This shell closes a drone's body from below against rain and ash (100 a year). From the body's centre on the underside of its frame plate (x across, y aft), the canopy's gasket lies 52.5 mm up, an octagon with corners (±70, −168), (±133, −100), (±133, 91), (±51, 138), radius 20; six 44 mm arm seals pass 27 mm up, every 60° from +x, and a 10 mm grommet in each flank at y 32, 44 mm up. M3 screws cross the floor at (±115, 48), (±115, −92), (±40, −148), (±62.7 and ±81.3, −126 and 38), (±20, ±88 and ±118) and every 60° from 30° at radius 47, grommets of 14 mm at (0, −135) and (0, 66) and 34 mm centrally; M4 heads, 25 mm either side of each arm at radii 74 and 114, and 38 mm leg sockets at (±102, ±70) bear on the plate, whose edge runs 13.5 mm inside the octagon, so that its flanks end at x ±119.5. The legs splay 21° outwards, so each socket covers 40.7 mm in x.

The shell keeps weather out and carries no arm or leg load, so a thin plastic tub is enough. ASA stands up to sunlight and rain. At 100 a year, forming heated sheet over one simple tool costs far less to set up than an injection mould.

Forming shapes the tub: walls lean 6° for release, and the floor's edge has a 7 mm radius so that the sheet doesn't thin sharply there. The finished wall is 1.5 mm. All holes are cut afterwards in a jig.

Soft plastic under a loaded screw would creep. So the arm clamps' M4 heads sit in 8.5 mm windows and the leg sockets in 42 mm ones, and both bear on the metal plate. The lighter M3 screws pass through the shell and hold it on.

The sockets' windows reach 122.9 mm from the middle, 3.4 mm past the plate's edge. Unsealed, this leaves a slit 0.3 to 1 mm wide and about 23 mm long beside each socket. The two rear windows also reach 1.1 mm past the plate's slanted tail edges, which opens a second slit about 13 mm long at each. Open, all these slits would let spray and ash into the body. So a bead of neutral-cure silicone runs round all four sockets where they pass the shell. The gap there is up to (42 − 38) / 2 = 2 mm wide, and the bead is at least 4 mm wide, so that it laps 2 mm on to the shell. It is laid from below once the shell and the sockets are screwed to the plate, and must be cut before either comes off.

The 44.1 mm arm holes end about 3.4 mm below the rim. Each stays a closed ring round its seal.

The part in FreeCAD (millimetres):

```python
"""Lower shell. The solid's z runs up from the floor's outer face, 1.5 mm below the frame plate's underside; ARM_Z and the other named heights count from the ground."""

import math
import FreeCAD as App
import Part
from FreeCAD import Vector

CLEAR = {2.5: 2.9, 3: 3.4, 4: 4.5, 5: 5.5}


def sin(angle):
    return math.sin(math.radians(angle))


def cos(angle):
    return math.cos(math.radians(angle))


def polar(r, angle):
    return r * cos(angle), r * sin(angle)


def pair(x, y):
    return [(x, y), (-x, y)]


def four(x, y):
    return [(x, y), (-x, y), (-x, -y), (x, -y)]


ARM_Z = 640
ARM_ANGLES = [60 * k for k in range(6)]
NOSE, FLANK, TAIL_Y, TAIL_FACET, CORNER_R = (70, 168), (133, 100), 138, 145, 20
SHELL_WALL, TUB_H, TUB_DRAFT, TUB_R = 1.5, 54, 6, 7
HEAD_WINDOW, SOCKET_WINDOW = 8.5, 42  # the arm clamps' screws and the leg sockets bear on the plate, not on the shell; a bead of silicone seals each socket's window
SEAL_HOLE = 44.1
GNSS_LEAD = (32, 657)
GNSS_HOLE = 10
PLATE_T = 2
PLATE_GAP = 50
CLAMP_R = (74, 114)
CLAMP_BOLT = 25
CANOPY_POSTS = pair(115, 48) + pair(115, -92)
SPACERS = CANOPY_POSTS + pair(40, -148)
LEAD_HOLE, BATTERY_HOLE = 14, 34
LEAD_HOLES = [(0, -135), (0, 66)]
FLOOR_Z = ARM_Z - PLATE_GAP / 2
BELLY_Z = FLOOR_Z - PLATE_T
TUB_Z = BELLY_Z - SHELL_WALL
PDB_HOLES = [polar(47, 30 + a) for a in ARM_ANGLES]
CONVERTER_Y = 103
CONVERTER_HOLES = [(20, 15), (-20, -15), (20, -15), (-20, 15)]
SKID_X = 330
SKID_Z = 18
SPLAY = 21
STRUT_Y = 70
LEG_L = (BELLY_Z - SKID_Z) / cos(SPLAY)
SOCKET_X = SKID_X - LEG_L * sin(SPLAY)
RAIL_X = 72
RAIL_SCREW_X = 9.3
RAIL_HANGERS = (-126, 38)


def drilled(origin, out, d, depth):
    """A hole from a point of a face whose outward direction is out."""
    return Part.makeCylinder(d / 2, depth, origin, out * -1)


def body_plan(inset, z):
    (a, b), (c, d) = NOSE, FLANK
    half = [(a, -b), (c, -d), (c, (TAIL_FACET - c * cos(60)) / sin(60)), ((TAIL_FACET - TAIL_Y * sin(60)) / cos(60), TAIL_Y)]
    corners = [Vector(x, y, z) for x, y in half + [(-x, y) for x, y in reversed(half)]]
    normals = []  # normals[i] looks out from the side that ends at corners[i]
    for i, corner in enumerate(corners):
        side = corner - corners[i - 1]
        normals.append(Vector(side.y / side.Length, -side.x / side.Length, 0))
    r = CORNER_R - inset
    arcs = []
    for i, corner in enumerate(corners):
        n1, n2 = normals[i], normals[(i + 1) % len(normals)]
        middle = n1 + n2
        centre = corner - middle * (CORNER_R / (1 + n1.dot(n2)))
        arcs.append((centre + n1 * r, centre + middle * (r / middle.Length), centre + n2 * r))
    edges = []
    for i, (start, mid, end) in enumerate(arcs):
        edges.append(Part.LineSegment(arcs[i - 1][2], start).toShape())
        edges.append(Part.Arc(start, mid, end).toShape())
    return Part.Wire(edges)


SLANT = math.degrees(math.atan2(FLANK[0] - NOSE[0], NOSE[1] - FLANK[1]))  # where a corner facet looks, from +x
SEAL_MITRE = ARM_ANGLES[1] - SLANT
WALL_INSET = (TUB_Z + TUB_H - ARM_Z) * sin(TUB_DRAFT) / cos(TUB_DRAFT) + SHELL_WALL / 2
GNSS_X = FLANK[0] - (TUB_Z + TUB_H - GNSS_LEAD[1]) * sin(TUB_DRAFT) / cos(TUB_DRAFT)
GNSS_PORTS = [(Vector(side * GNSS_X, *GNSS_LEAD), Vector(side * cos(TUB_DRAFT), 0, -sin(TUB_DRAFT))) for side in (1, -1)]  # place on the wall, and its normal
NOSE_FACET = NOSE[0] * cos(SLANT) + NOSE[1] * sin(SLANT)
WALL_R = [r - WALL_INSET for r in (FLANK[0], TAIL_FACET, TAIL_FACET, FLANK[0])] + 2 * [(NOSE_FACET - WALL_INSET) / cos(SEAL_MITRE)]
CLAMP_BOLTS = [(r * cos(a) - s * sin(a), r * sin(a) + s * cos(a)) for a in ARM_ANGLES for r in CLAMP_R for s in (CLAMP_BOLT, -CLAMP_BOLT)]
RAIL_BOLTS = [(x + u, y) for y in RAIL_HANGERS for x in (RAIL_X, -RAIL_X) for u in (RAIL_SCREW_X, -RAIL_SCREW_X)]
BOARD_POSTS = PDB_HOLES + [(x, y + s * CONVERTER_Y) for s in (1, -1) for x, y in CONVERTER_HOLES]
SHARED_HOLES = {CLEAR[3]: SPACERS + RAIL_BOLTS + BOARD_POSTS, LEAD_HOLE: LEAD_HOLES, BATTERY_HOLE: [(0, 0)]}
SHELL_HOLES = {**SHARED_HOLES, HEAD_WINDOW: CLAMP_BOLTS, SOCKET_WINDOW: four(SOCKET_X + SHELL_WALL / 2 * sin(SPLAY), STRUT_Y)}


def tub_form(wall):
    """The tub's outside, moved in by wall; its open top stands wall above the rim."""
    plans = []
    for z in (wall, TUB_H + wall):
        inset = (TUB_H - z) * sin(TUB_DRAFT) / cos(TUB_DRAFT) + wall / cos(TUB_DRAFT)
        plans.append(body_plan(inset, z))
    form = Part.makeLoft(plans, True, True)
    floor_edges = [e for e in form.Edges if abs(e.CenterOfMass.z - wall) < 0.01]
    return form.makeFillet(TUB_R - wall, floor_edges)


shell = tub_form(0).cut(tub_form(SHELL_WALL))

holes = []
for r, angle in zip(WALL_R, ARM_ANGLES):
    holes.append(drilled(Vector(*polar(r + 20, angle), ARM_Z - TUB_Z), Vector(*polar(1, angle), 0), SEAL_HOLE, 40))
for where, out in GNSS_PORTS:
    holes.append(drilled(where + out - Vector(0, 0, TUB_Z), out, GNSS_HOLE, 6))
for d, points in SHELL_HOLES.items():
    for x, y in points:
        holes.append(Part.makeCylinder(d / 2, 2 * SHELL_WALL, Vector(x, y, 0)))

result = shell.cut(holes)
Part.show(result)
```
